- A ring nut that a crew member tightens by hand, perhaps in wet gloves, to hold a drone's arm in its socket.
- Datum: the face where the arm's flange meets the socket, positive along the arm.
- The arm's flange is 57 mm across and 4 thick; beyond it the arm is 50 mm across.
- The socket has an M60 × 2 outside thread from 0 to -10. Behind it a rubber ring, 61.4 mm across and centred at -12, is there to drag on the nut. A 62 mm flange begins at -20.
- It must pull with about 400 N from a hand's 4 N m.
- It stays on the arm when the arm is off, and must not shake loose in flight.
- Rain and grit; hundreds of cycles.
- Six per aircraft, 720 a year.

Thread, lip and skirt are all round, so the collar is turned from 6061-T6 tube. The flutes are milled, and anodising hardens the thread against wear.

A lip with a 51 mm bore and 4 mm thickness slides on the 50 mm arm and hooks 3 mm behind the flange all round. The flange also keeps the collar from coming off the arm.

The thread is 9 mm long, 4.5 turns, so it is quick to undo. Behind it the skirt is bored to 60.6. That squeezes the rubber ring by 0.4 mm, enough drag to stop it creeping. Its mouth flares to 62.1 so that the ring is not cut, and it ends 0.5 mm short of the socket's flange.

Outside it is 66 mm across with 20 flutes, 1.1 deep and 20 long, for wet gloves. Under a flute 1.6 mm of wall remains over the relief.

The model, in CadQuery:

```python
"""Collar. z points outward along the arm; the brief's datum, where the arm's flange meets the socket, is at z = 22."""

import cadquery as cq

THREAD_D = 60
PLUG_FLANGE_TO = 26
COLLAR_D, COLLAR_FROM, COLLAR_TO, COLLAR_LIP_D, COLLAR_RELIEF_D = 66, 2.5, 30, 51, 60.6
COLLAR_THREAD = (13, 22)
FLUTES, FLUTE_D, FLUTE_DEEP, FLUTE_L = 20, 6, 1.1, 20


def turned(*profile):
    """A solid of revolution about z through points (diameter, z)."""
    return (
        cq.Workplane("XZ")
        .polyline([(d / 2, z) for d, z in profile])
        .close()
        .revolve(360, (0, 0, 0), (0, 1, 0))
    )


LEAD_IN = 0.5
COLLAR_OUTSIDE = ((COLLAR_D - 2, COLLAR_FROM), (COLLAR_D, COLLAR_FROM + 1), (COLLAR_D, COLLAR_TO - 2.5), (COLLAR_D - 5, COLLAR_TO))
COLLAR_INSIDE = ((COLLAR_LIP_D, COLLAR_TO), (COLLAR_LIP_D, PLUG_FLANGE_TO), (COLLAR_RELIEF_D, PLUG_FLANGE_TO), (COLLAR_RELIEF_D, COLLAR_THREAD[1]),
                 (THREAD_D, COLLAR_THREAD[1]), (THREAD_D, COLLAR_THREAD[0]), (COLLAR_RELIEF_D, COLLAR_THREAD[0]),
                 (COLLAR_RELIEF_D, COLLAR_FROM + 2), (COLLAR_RELIEF_D + 3 * LEAD_IN, COLLAR_FROM))
FLUTE_R = COLLAR_D / 2 + FLUTE_D / 2 - FLUTE_DEEP

flutes = (
    cq.Workplane("XY", origin=(0, 0, COLLAR_TO))
    .polarArray(FLUTE_R, 0, 360, FLUTES)
    .circle(FLUTE_D / 2)
    .extrude(-FLUTE_L)
)
collar = turned(*COLLAR_OUTSIDE, *COLLAR_INSIDE).cut(flutes)

result = collar
```
